150 of these pinions a year drive the turning wrist of a prosthetic arm. Each sits on a gear motor's 3 mm D shaft, 2.5 mm over the flat, and meshes at 18 mm centre distance with a wheel of 48 teeth, module 0.6, 20° pressure angle and −0.35 profile shift. Measured from the floor below, the wheel's teeth span 0.7 to 3.9 mm, the shaft ends at 3.9 mm, and a fixed face closes the space at 4.0 mm. The shaft has some end play, and the pinion must touch neither face. Its peak torque is 0.24 N m, at up to 85 rpm, greased.

At 18 mm and module 0.6 the pair has 60 teeth, which leaves 12 for the pinion. So few would be undercut at 20° unless shifted by at least (17 − 12) / 17 = 0.29; +0.35 clears that and matches the wheel's −0.35. The tip comes to 8.8 mm.

The pinion is 3.2 mm wide. Set 0.3 mm back from the shaft's end, it runs midway in the 4.0 mm space, with 0.4 mm to each face for the end play, and still covers 2.9 mm of the wheel's teeth. The tooth force is 0.24 / 0.0036 = 67 N.

A D bore with 0.04 mm of play takes the torque on the flat, and adhesive keeps the pinion from sliding. That needs no hub or set screw, for which there is no height. Between bore and tooth roots 1.5 mm of steel remain.

It is hobbed in 42CrMo4.

The model, in CadQuery:

```python
"""Wrist pinion. The floor lies at z = -19. The pinion is drawn level with the wheel's teeth, and fitted 0.3 mm lower."""

import math
import cadquery as cq


class Gear:
    def __init__(self, module, teeth, shift, angle=20):
        self.module, self.teeth, self.shift, self.angle = module, teeth, shift, angle


RUN = 0.04


def sin(degrees):
    return math.sin(math.radians(degrees))


def cos(degrees):
    return math.cos(math.radians(degrees))


def polar(radius, angle, centre=(0, 0)):
    return centre[0] + radius * cos(angle), centre[1] + radius * sin(angle)


def tip(gear):
    return round(gear.module * (gear.teeth + 2 + 2 * gear.shift), 2)


WRIST_PINION = Gear(0.6, 12, 0.35)
WRIST_TEETH = (-18.3, -15.1)
ROTATOR_SHAFT = (3, 2.5)


def backlash(gear):
    return round(0.08 * gear.module, 3)


def tooth_outline(gear, z=0):
    """Closed outline of the involute teeth, running out past the tips; a tooth points along x."""
    pitch = gear.module * gear.teeth / 2
    base, root, top = pitch * cos(gear.angle), tip(gear) / 2 - 2.25 * gear.module, tip(gear) / 2 + 0.1 * gear.module
    involute = lambda r: math.tan(a := math.acos(min(base / r, 1))) - a
    thick = gear.module * (math.pi / 2 + 2 * gear.shift * sin(gear.angle) / cos(gear.angle)) - backlash(gear)
    half = lambda r: math.degrees(thick / 2 / pitch + involute(pitch) - involute(r))
    step, middle = 360 / gear.teeth, (base + top) / 2
    at = lambda r, way, tooth: polar(r, tooth * step + way * half(r))

    outline = cq.Workplane("XY", origin=(0, 0, z)).moveTo(*at(root, -1, 0))
    for tooth in range(gear.teeth):
        if tooth > 0:
            outline = outline.lineTo(*at(root, -1, tooth))
        outline = (
            outline.lineTo(*at(base, -1, tooth))
            .threePointArc(at(middle, -1, tooth), at(top, -1, tooth))
            .lineTo(*at(top, 1, tooth))
            .threePointArc(at(middle, 1, tooth), at(base, 1, tooth))
            .lineTo(*at(root, 1, tooth))
        )
    return outline.close()


def d_shape(d, flat, play=0, z=0):
    radius, y = (d + play) / 2, flat + play / 2 - d / 2
    x = math.sqrt(radius**2 - y**2)
    return cq.Workplane("XY", origin=(0, 0, z)).moveTo(-x, y).threePointArc((0, -radius), (x, y)).close()


def geared(gear, teeth):
    """A turned blank with its teeth."""
    height = teeth[1] - teeth[0]
    blank = (
        cq.Workplane("XY", origin=(0, 0, teeth[0]))
        .circle(tip(gear) / 2)
        .extrude(height)
        .faces("|Z")
        .edges()
        .chamfer(0.1)
    )
    return blank.intersect(tooth_outline(gear, teeth[0]).extrude(height))


bore = d_shape(*ROTATOR_SHAFT, RUN, z=WRIST_TEETH[0]).extrude(WRIST_TEETH[1] - WRIST_TEETH[0])
pinion = geared(WRIST_PINION, WRIST_TEETH).cut(bore)

result = pinion
```
